Fixed half of a small roller slide for laboratory stages, some used in vacuum. Datum: centre of the flat outer face; x is travel, z up; mm.
- Neighbours meet its ends at x ±16.5 and edges at y ±16.5.
- Two hardened rails, 30×3.9×4: undersides z 4.35, backs y ±13.35, M2 screws from outside at x −10, 0, 10, y ±11.55. One adjusts inwards.
- Moving parts pass above z 4.35 between the rails, above z 8.55 elsewhere.
- +x end: actuator mount, two M2 screws, (y,z) (±3.2,2.1), 5 deep.
- −x end: flush post, 6.35 square, M2.5 screw at z 2.3, 5.3 deep.
- Either edge: #2-56 lock screw, x 0, z 2.8, 3.4 deep.
- Outer face: M2.5 or #4-40 cap screws at (±14,±7); #6-32 on a 6.35 grid; 2 m6 dowels at (±14,±14), 2.5 deep.
- Loads: 24 N down, 100 N along x.
- 900 yearly.

The base carries two rails true to each other and takes screws on five faces. I mill it from 6061-T6 bar, with outline, ledges and shoulders in one set-up, and black anodise it with seats and threads masked.

The floor drops to z 4.15, 0.2 below the moving parts, and the walls stop at 8.25. One wall stands 0.2 back from its rail and has three M2 set screws to push the rail in.

The cap screws sit in 4.8 mm pockets over a 1 mm floor. Their mouths to the ends narrow to 4.2, which leaves 1.0 mm beside the mount threads there; further in, at x 14, the round pockets leave only 0.4. The rail screws have counterbores 3.2 deep, but the middle ones only 1.3, because a deeper one would cut into the lock screw's thread. A notch 6.5 wide takes the post.

Nine #6-32 threads go through the floor. Holes of 1.7 mm vent the blind mount threads. Both edges have the lock thread, with two spare threads beside it.

The part in CadQuery (millimetres):

```python
"""Base."""

import cadquery as cq

# Threads: diameter, drill, countersink
M2 = (2, 1.6, 2.2)
M2_5 = (2.5, 2.05, 3.1)
UNC2 = (2.18, 1.8, 2.6)
UNC6 = (3.51, 2.75, 4.7)
M2_CLEAR = 2.4


def grid(xs, ys):
    return [(x, y) for x in xs for y in ys]


def both(v):
    return (-v, v)


SIZE = 33
HEIGHT = 12.7
HALF = SIZE / 2
RAIL_H = 4
PAIR_W = 8.5
TRACK_Y, TRACK_Z = 9.1, HEIGHT / 2
RAIL_BACK = PAIR_W / 2
RAIL_HOLE_Y = RAIL_BACK - 1.8
RAIL_HOLE_X = (-10, 0, 10)
LEDGE_Z = TRACK_Z - RAIL_H / 2
WALL_Y = TRACK_Y + RAIL_BACK
RELIEF = 0.2  # the floor clears the moving parts
CBORE_D, VENT_D = 4.4, 1.7
CBORE_DEPTH, VENT_DEPTH = 3.2, 2.6
CORNER, STACK_Y, PITCH = 14, 7, 6.35
FOIL_X, VENT_Y = 4.05, 10.6
VENTS = grid(both(FOIL_X), both(VENT_Y))  # over the ends of the edge threads
EDGE_TAP, LOCK_TAP = (4.6, 5.9), (5, 5.7)  # the lock's thread runs out into the rail screw's hole
DOWEL_HOLES = grid(both(CORNER), both(CORNER))
DOWEL_SLIP = 2.02
DOWEL_DEPTH, DOWEL_PILOT, DOWEL_SINK = 2.7, (1.8, 3.3), 2.2  # pilot: drill and its depth
MOUNT_SCREW_Y, MOUNT_SCREW_Z = 3.2, 2.1
MOUNT_TAP = (5.7, 6.4)
MOUNT_SCREWS = grid(both(MOUNT_SCREW_Y), [MOUNT_SCREW_Z])
BASE_H, FLOOR_Z = 8.25, LEDGE_Z - RELIEF
PRELOAD, PRELOAD_GAP = (*M2[:2], 3.1), 0.2
PRELOAD_HOLES = grid((-2 * PITCH, 0, 2 * PITCH), [TRACK_Z])
POCKET_D, POCKET_Z, STACK_D = 4.8, 1, 3.1  # for cap screws 4-40 (ASME B18.3) or M2.5 (ISO 4762), whose heads pass the outer rails
FLOOR_W = 2 * STACK_Y + POCKET_D
STACK_HOLES = grid(both(CORNER), both(STACK_Y))
MOUTH_W = 4.2  # narrower than its pocket, to leave a wall beside the mount screws' threads
MOUTHS = grid(both(HALF), both((FLOOR_W - MOUTH_W) / 2))
BASE_TAPS = grid((-PITCH, 0, PITCH), both(PITCH)) + grid((0, PITCH, 2 * PITCH), [0])
BASE_CBORES = grid(RAIL_HOLE_X[::2], both(TRACK_Y + RAIL_HOLE_Y))
MIDDLE_CBORES = grid([0], both(TRACK_Y + RAIL_HOLE_Y))
MIDDLE_DEPTH = 1.3  # shallower, so that the lock's tap runs in solid metal behind the seat
BASE_VENTS = VENTS + grid([10.9], both(MOUNT_SCREW_Y))
LOCK_Z, FOIL_SCREW_IN = 2.8, 2.2
BASE_FOIL_HOLES = grid(both(FOIL_X), [FOIL_SCREW_IN])
NOTCH_W = 6.5
POST_L = 6.35
POST_X = POST_L - HALF
POST_SCREW_Z = 2.3
POST_THREAD, POST_TAP = (*M2_5[:2], 2.7), (6.2, -POST_X)  # vents into the base's centre hole

# Faces to drill from, each looking out of the part
BOTTOM = cq.Workplane(cq.Plane((0, 0, 0), (1, 0, 0), (0, 0, -1)))
FRONT = cq.Workplane(cq.Plane((0, -HALF, 0), (1, 0, 0), (0, -1, 0)))
BACK = cq.Workplane(cq.Plane((0, HALF, 0), (-1, 0, 0), (0, 1, 0)))
RIGHT = cq.Workplane(cq.Plane((HALF, 0, 0), (0, 1, 0), (1, 0, 0)))
POST_SEAT = cq.Workplane(cq.Plane((POST_X, 0, 0), (0, -1, 0), (-1, 0, 0)))


def tapped(part, face, points, thread, depth, drill_depth=None):
    d, drill, sink = thread
    part = part.copyWorkplane(face).pushPoints(points).cskHole(d, sink, 90, depth)
    if drill_depth:
        part = part.copyWorkplane(face).pushPoints(points).hole(drill, drill_depth)
    return part


base = cq.Workplane("XY").box(SIZE, SIZE, BASE_H, centered=(True, True, False))

# Channel, with a ledge for each outer rail
base = base.cut(
    cq.Workplane("XY", origin=(0, PRELOAD_GAP / 2, LEDGE_Z))
    .box(SIZE, 2 * WALL_Y + PRELOAD_GAP, BASE_H, centered=(True, True, False))
)
base = base.cut(
    cq.Workplane("XY", origin=(0, 0, FLOOR_Z))
    .box(SIZE, FLOOR_W, BASE_H, centered=(True, True, False))
)

# Screw pockets, open to the ends
pockets = (
    cq.Sketch()
    .push(STACK_HOLES)
    .circle(POCKET_D / 2)
    .reset()
    .push(MOUTHS)
    .rect(2 * (HALF - CORNER), MOUTH_W)
    .reset()
    .clean()
)
base = base.cut(
    cq.Workplane("XY", origin=(0, 0, POCKET_Z)).placeSketch(pockets).extrude(BASE_H)
)

# Notch for the spring post
base = base.cut(
    cq.Workplane("XY", origin=(-HALF, 0, 0)).box(2 * POST_L, NOTCH_W, 2 * BASE_H)
)

# Outer face
base = (
    base.copyWorkplane(BOTTOM)
    .pushPoints(STACK_HOLES)
    .hole(STACK_D, POCKET_Z)
    .copyWorkplane(BOTTOM)
    .pushPoints(BASE_CBORES)
    .cboreHole(M2_CLEAR, CBORE_D, CBORE_DEPTH, LEDGE_Z)
    .copyWorkplane(BOTTOM)
    .pushPoints(MIDDLE_CBORES)
    .cboreHole(M2_CLEAR, CBORE_D, MIDDLE_DEPTH, LEDGE_Z)
    .copyWorkplane(BOTTOM)
    .pushPoints(BASE_VENTS)
    .hole(VENT_D, VENT_DEPTH)
    .copyWorkplane(BOTTOM)
    .pushPoints(DOWEL_HOLES)
    .cskHole(DOWEL_SLIP, DOWEL_SINK, 90, DOWEL_DEPTH)
    .copyWorkplane(BOTTOM)
    .pushPoints(DOWEL_HOLES)
    .hole(*DOWEL_PILOT)
)
base = tapped(base, BOTTOM, BASE_TAPS, UNC6, FLOOR_Z)

# Edges: the lock fits either side; the two holes beside its own are spare
for side in (FRONT, BACK):
    base = tapped(base, side, [(0, LOCK_Z)], UNC2, *LOCK_TAP)
    base = tapped(base, side, BASE_FOIL_HOLES, UNC2, *EDGE_TAP)
base = tapped(base, BACK, PRELOAD_HOLES, PRELOAD, HALF - WALL_Y)
base = tapped(base, RIGHT, MOUNT_SCREWS, M2, *MOUNT_TAP)
base = tapped(base, POST_SEAT, [(0, POST_SCREW_Z)], POST_THREAD, *POST_TAP)

result = base
```
